- Closes a motor's terminal box against dust and hose water. Datum: centre of the box's rim; up is outward.
- The rim is flat, 94 mm square, with tapped M4 holes on an 83 mm square.
- A rubber gasket lies between them: 1.5 mm thick, an eight-sided ring 90 mm across outside and 82 mm inside, to be squeezed by 10 to 30%. It stays with the lid when that is opened.
- Live studs inside stand up to 1.5 mm above the rim, so the lid must keep at least 4 mm from them.
- Opened only with a tool; painted.
- 20,000 a year.

With studs standing above the rim, a flat plate would touch them. The lid therefore has a raised eight-sided crown. Its inside is 7.2 mm above the rim, 5.7 mm clear of the studs, and its roof is 2.3 mm thick.

The gasket sits in a recess 1.2 mm deep. When the lid's edge meets the rim the rubber is squeezed from 1.5 to 1.2 mm, or 20%, and further tightening can't crush it. The recess also locates the gasket while it is stuck in.

The screw holes, 4.8 mm, pass through the corners outside the gasket, so water that creeps past a screw is still outside the seal.

I have it die-cast in A380 with holes and recess to size. Nothing is then machined; the lid is tumbled and painted. All walls have draft for that, 2 degrees at the edge and more on the crown.

Painted all over, the lid would have no sure path to earth: its screws would bear on paint, and a loose lead inside could make it live to the touch. I therefore have the top face masked round each screw hole before painting, so that the screw heads join the lid to the earthed box. The bare spots are 9 mm across, which the flat there just holds. An M4 pan head is 8 mm across and can sit 0.25 mm off centre in its hole, so a spot under 8.5 mm could leave it propped on paint. The box's designer is asked to keep paint out of the four tapped holes, which carry the earth on.

The part in build123d (millimetres):

```python
"""Lid."""

from build123d import *

CORNERS = [(-1, -1), (1, -1), (1, 1), (-1, 1)]
GASKET_GAP = 1.2
BOX_W = 85
LID_W = 94
LID_T = 4.5
LID_SCREWS = [(41.5 * i, 41.5 * j) for i, j in CORNERS]
LID_GASKET = (LID_W - 4, 13), (BOX_W - 3, 11.5)  # width and corner, outside and inside


def octagon(width, corner, blend=2):
    with BuildSketch() as outline:
        Rectangle(width, width)
        chamfer(outline.vertices(), corner)
        fillet(outline.vertices(), blend)
    return outline.sketch


with BuildPart() as lid:
    with BuildSketch():
        RectangleRounded(LID_W, LID_W, 5.5)
    extrude(amount=LID_T, taper=2)
    fillet(lid.edges().group_by(Axis.Z)[-1], 0.8)
    with BuildSketch(Plane.XY.offset(LID_T)):
        add(octagon(BOX_W + 1, 12, 4))
    extrude(amount=5, taper=12)
    fillet(lid.edges().group_by(Axis.Z)[-1], 2)
    fillet(lid.faces().filter_by(Plane.XY).sort_by(Axis.Z)[1].inner_wires()[0].edges(), 1)
    with BuildSketch():
        add(octagon(BOX_W - 4, 11, 4))
    extrude(amount=LID_T + 2.7, taper=8, mode=Mode.SUBTRACT)
    fillet(lid.edges(Select.LAST).group_by(Axis.Z)[-1], 1)
    with BuildSketch():  # seat of the gasket
        add(octagon(LID_GASKET[0][0] + 1, LID_GASKET[0][1]))
    extrude(amount=GASKET_GAP, taper=3, mode=Mode.SUBTRACT)
    with BuildSketch():  # the top face is masked from paint round each hole, 9 across, to earth the lid
        with Locations(*LID_SCREWS):
            Circle(2.4)
    extrude(amount=LID_T, taper=2, mode=Mode.SUBTRACT)

result = lid.part
```
